- Closes the open side of a conveyor's 6,000 mm aluminium side rail and hides the screw heads and axle ends inside. It is pushed on by hand.
- Datum: the rail's outer face, with z from its underside.
- Rail: the opening runs from z 19.5 to z 112, between lips 2.5 mm thick. Both rail and strip vary by a few tenths.
- Behind the opening, a pulley holder fills the first 140 mm of the rail to within 6 mm of the outer face.
- An end cap laps 50 mm over one end of the rail. Inside it there is room from z 17.5 to z 114, standing out 1.9 mm at those edges and 5.9 mm at mid-height. A joint cover hides the last 52 mm at the other end.
- Loads: knocks from people and cartons. Indoors, dry, with temperature swings of about 20 °C.
- One a machine, 300 a year.

A constant profile almost 6 m long, needed 300 times a year, is a job for extrusion. Rigid PVC is springy enough to snap on, and its red colour goes right through, so scratches don't call for paint.

The face is 1.6 mm thick and bowed outward by 4 mm, 5.6 mm in all, which fits under the end cap. It laps 1.5 mm over each lip and so covers the edges of the opening.

Two legs, 1.4 mm thick, enter the opening. Their sloping barbs spring past the lips and catch 0.8 mm behind them. I leave 0.35 mm between barb and lip, because two extrusions with wide tolerances meet there. The legs reach in 4.85 mm and clear the pulley holder by 1.15.

The strip is 5,990 mm long, 5 mm short of the rail at each end. Over 20 °C PVC grows about 5.6 mm more than aluminium: 47 millionths × 6,000 × 20. The cap and the joint cover hide the gaps.

The part in OpenSCAD (millimetres):

```openscad
// Tail strip. Its y runs outward from the rail's inner face, so the brief's datum, the outer face, is at y = RAIL_W.
// z = 0 is the rail's underside, and x = 0 the middle of the strip's length.

$fn = 96;

LENGTH = 11000;
RAIL_W = 25;
CAP_NOSE = 100;
RAIL_END = LENGTH / 2 - CAP_NOSE;
JOINTS_X = [600, 4800];
TAIL = [-RAIL_END, JOINTS_X[0]];
LIP_T = 2.5;
LIP_LOW = 19.5;
LIP_HIGH = 112;
STRIP_T = 1.6;
STRIP_BULGE = 4;
STRIP_LAP = 1.5;
STRIP_END_GAP = 5;
BARB_L = 2;
SNAP_PLAY = 0.05;
// two extrusions meet here, with their wide tolerances
STRIP_LEG_T = 1.4;
STRIP_BARB = 0.8;
STRIP_PLAY = 0.35;

module strip_section() {
    low = LIP_LOW - STRIP_LAP;
    high = LIP_HIGH + STRIP_LAP;
    mid = (low + high) / 2;
    catch = RAIL_W - LIP_T - STRIP_PLAY;
    root = RAIL_W + STRIP_T / 2;
    leg = LIP_LOW + SNAP_PLAY;

    // bulging face: an arc through both edges and the crown
    half = (high - low) / 2;
    r = (half * half + STRIP_BULGE * STRIP_BULGE) / (2 * STRIP_BULGE);
    sweep = asin(half / r);
    face = [for (i = [0 : $fn])
        let (a = sweep * (2 * i / $fn - 1))
        [RAIL_W + STRIP_BULGE - r + r * cos(a), mid + r * sin(a)]];

    module hook() {
        polygon([
            [root, leg],
            [root, leg + STRIP_LEG_T],
            [catch - BARB_L, leg + STRIP_LEG_T],
            [catch - BARB_L, leg + 0.4],
            [catch, LIP_LOW - STRIP_BARB],
            [catch, leg]
        ]);
    }

    union() {
        polygon(concat(
            [for (p = face) p + [STRIP_T, 0]],
            [for (i = [$fn : -1 : 0]) face[i]]
        ));
        hook();
        translate([0, 2 * mid]) mirror([0, 1]) hook();
    }
}

module strip(section) {
    rotate([90, 0, 90])
        linear_extrude(height = section[1] - section[0] - 2 * STRIP_END_GAP, center = true)
            strip_section();
}

strip(TAIL);
```
